A main switch's door handle turns on this base, which must stop it, lock it and keep out water to IP65. Heights are from a plane 1.3 mm off the door, angles anticlockwise from the right: two door screws sit 48 mm apart at 30°; a back 58.8 mm across and 2 mm thick closes the rear, with a sliding catch up to 6.1 mm; an 18 mm socket turns on the axis, its 22 mm flange topped at 8.4 mm, with a 1.5 mm O-ring; the grip's 56 mm rim passes at 12.3 mm and its middle at 19.75 mm. The grip's 8 mm lug, at 15.9 mm, turns from 0° in OFF to −90° and must stop 2° beyond either, at 10 N m; its 6 mm plunger enters only in OFF, at 180° and 16.5 mm radius, and pushes a sealed 6.4 mm pin; another comes from below at 6.3 mm. Yearly need: 20,000.

Bearing, stops, lock and seals meet in one part, which suits a moulding in glass-filled nylon: a dish 64 mm across with walls of about 2 mm, and about 3 mm at the rim.

A raised deck at 15.5 mm lies 0.4 mm under the plunger and blocks it everywhere except over its pocket. The pocket's mouth is coned from 7.9 to 6.5 mm to find the plunger, and its bore also guides the sealed pin. A second bore through the lower rim takes the other pin.

Two stops on the deck catch the grip's lug. At about 17 mm radius, 10 N m gives 580 N, so each stop is 6.4 mm long and 3.5 mm thick.

The socket runs in a long central tube. A recess 20.3 mm across leaves 1.17 mm for the 1.5 mm O-ring, a squeeze of 22%. The screw holes end 1.2 mm below the outer face, so no water passes them. Ribs inside stop 0.2 mm above the catch and keep it flat. They end 18 mm above or below the axis, within the deck's wall; at 19 mm, their outer corners would poke 0.5 mm out through its side.

CAD program (FreeCAD, mm):

```python
"""Handle base."""

import math

import FreeCAD as App
import Part
from FreeCAD import Vector

DRAFT = 0.5
TRAVEL = 90
BASE_R = 32
BASE_H = 12
BASE_HUB = 19.5
BACK_R = 29.4
BACK_T = 2
GATE_SINK = 0.5  # room for a gate's vestige
DECK_R, DECK_H, STOP_W, STOP_H, OVERRUN = 22, 15.5, 8, 3.5, 2  # the grip's stops let it take up its play on the shaft
DOOR_SCREW_R, DOOR_SCREW_A = 24, 30
GRIP_R = 28
PLUNGER_X = -16.5
SOCKET_R = 9
SOCKET_SEAT = 8.5
CATCH_Z = 2.1
CATCH_T = 4
CATCH_X = 12.5
CATCH_Y = (-17, 11)
CATCH_LIFT = 3.3
PUSH_D = 6.4
PUSH_HEAD_T = 1.3
RELEASE_Y, RELEASE_Z = CATCH_Y[0] - 3.2 - CATCH_LIFT, 6.3
Z_AXIS = Vector(0, 0, 1)


def drafted_block(x0, x1, y0, y1, start, end, angle=DRAFT):
    """A rectangle at height start, extruded up or down to end with draft, so that it narrows on the way."""
    height = abs(end - start)
    inset = height * math.tan(math.radians(angle))
    a, b = abs(x1 - x0) / 2, abs(y1 - y0) / 2
    block = Part.makeWedge(-a, 0, -b, inset - b, inset - a, a, height, b, b - inset, a - inset)
    # the wedge narrows along its y, which is turned up or down
    turn = App.Rotation(Vector(1, 0, 0), 90 if end > start else -90)
    block.Placement = App.Placement(Vector((x0 + x1) / 2, (y0 + y1) / 2, start), turn)
    return block


def drafted_disc(x, y, r, start, end, angle=DRAFT):
    """A circle at height start, extruded up or down to end with draft, so that it narrows on the way."""
    height = abs(end - start)
    return Part.makeCone(r, r - height * math.tan(math.radians(angle)), height,
                         Vector(x, y, start), Vector(0, 0, end - start))


def revolved(*corners):
    """A polygon of corners (x, z), or (x, z, radius) where they are round, revolved around the z axis."""
    points = [Vector(c[0], 0, c[1]) for c in corners]
    edges = []
    start = points[0]
    for i in range(1, len(corners)):
        point = points[i]
        if len(corners[i]) == 3:
            r = corners[i][2]
            back = (points[i - 1] - point).normalize()
            ahead = (points[i + 1] - point).normalize()
            half = back.getAngle(ahead) / 2
            first = point + back * (r / math.tan(half))
            last = point + ahead * (r / math.tan(half))
            middle = point + (back + ahead).normalize() * (r / math.sin(half) - r)
            edges += [Part.LineSegment(start, first), Part.Arc(first, middle, last)]
            start = last
        else:
            edges.append(Part.LineSegment(start, point))
            start = point
    edges.append(Part.LineSegment(start, points[0]))
    face = Part.Face(Part.Wire([e.toShape() for e in edges]))
    return face.revolve(Vector(0, 0, 0), Z_AXIS, 360)


def around(shape, angle):
    return shape.rotated(Vector(0, 0, 0), Z_AXIS, angle)


def base_body():
    return revolved((0, 0), (BASE_R, 0), (BASE_R - 0.2, 7, 5), (GRIP_R + 0.3, BASE_H), (DECK_R + 0.1, BASE_H), (DECK_R, DECK_H),
                    (SOCKET_R + 2.1, DECK_H), (SOCKET_R + 2, BASE_HUB), (0, BASE_HUB))


roof, under_deck, bore = BASE_H - 2, DECK_H - 2.2, PUSH_D / 2 + 0.06
base = base_body()

# groove under the grip's rim, in which the vestige of its gate runs
groove = Part.makeCylinder(GRIP_R + 0.1, GATE_SINK, Vector(0, 0, BASE_H - GATE_SINK))
groove = groove.cut(Part.makeCylinder(GRIP_R - 1.5, GATE_SINK, Vector(0, 0, BASE_H - GATE_SINK)))
base = base.cut(groove)

# rebate for the back, and seats for the socket's flange and the O-ring
base = base.cut(revolved(
    (0, 0), (BACK_R + 0.1, 0), (BACK_R + 0.05, BACK_T), (BACK_R - 0.7, BACK_T), (BACK_R - 0.8, 6), (GRIP_R - 1.5, roof), (DECK_R - 2.1, roof),
    (DECK_R - 2.2, under_deck), (SOCKET_R + 3.1, under_deck), (SOCKET_R + 3, SOCKET_SEAT), (SOCKET_R + 1.17, SOCKET_SEAT),
    (SOCKET_R + 1.15, SOCKET_SEAT + 2), (SOCKET_R + 0.15, SOCKET_SEAT + 2), (SOCKET_R + 0.07, BASE_HUB), (0, BASE_HUB)))

added = []
for x in (1.25 - CATCH_X, CATCH_X - 1.25):  # ribs over the catch, which end within the deck's wall
    for y in (-12.5, 12.5):
        added.append(drafted_block(x - 0.9, x + 0.9, y - 5.5, y + 5.5, under_deck, CATCH_Z + CATCH_T + 0.2))

# wall of the plunger's pocket
added.append(drafted_disc(PLUNGER_X, 0, bore + 2, under_deck, CATCH_Z + CATCH_T + PUSH_HEAD_T))

door_screws = (DOOR_SCREW_A, DOOR_SCREW_A + 180)
for angle in door_screws:
    added.append(around(drafted_disc(DOOR_SCREW_R, 0, 4.2, roof, BACK_T), angle))
    added.append(around(drafted_block(DOOR_SCREW_R, DOOR_SCREW_R + 5.2, -2.5, 2.5, roof, BACK_T), angle))
base = base.multiFuse(added).removeSplitter()

for angle in door_screws:
    base = base.cut(around(drafted_disc(DOOR_SCREW_R, 0, 1.4, BACK_T, BASE_H - 1.2), angle))

# stops for the grip
stops = []
for angle, s in ((OVERRUN, 1), (-TRAVEL - OVERRUN, -1)):
    stop = drafted_block(DECK_R - 8, DECK_R - 1.6, s * STOP_W / 2, s * (STOP_W / 2 + 3.5), DECK_H, DECK_H + STOP_H)
    stops.append(around(stop, angle))
base = base.multiFuse(stops).removeSplitter()

# the pocket's mouth is coned
base = base.cut(Part.makeCylinder(bore, 2 * DECK_H, Vector(PLUNGER_X, 0, 0)))
base = base.cut(Part.makeCone(bore - 0.7, bore + 2.1, 2.8, Vector(PLUNGER_X, 0, DECK_H - 1.4)))

# guide of the release pin
guide = drafted_block(-bore - 1.8, bore + 1.8, RELEASE_Y - PUSH_HEAD_T - 0.04, 0.4 - BACK_R, roof, BACK_T + 0.1)
base = base.fuse(guide).removeSplitter()
base = base.cut(Part.makeCylinder(bore, 20, Vector(0, -BASE_R - 10, RELEASE_Z), Vector(0, 1, 0)))

result = base.removeSplitter()
Part.show(result)
```
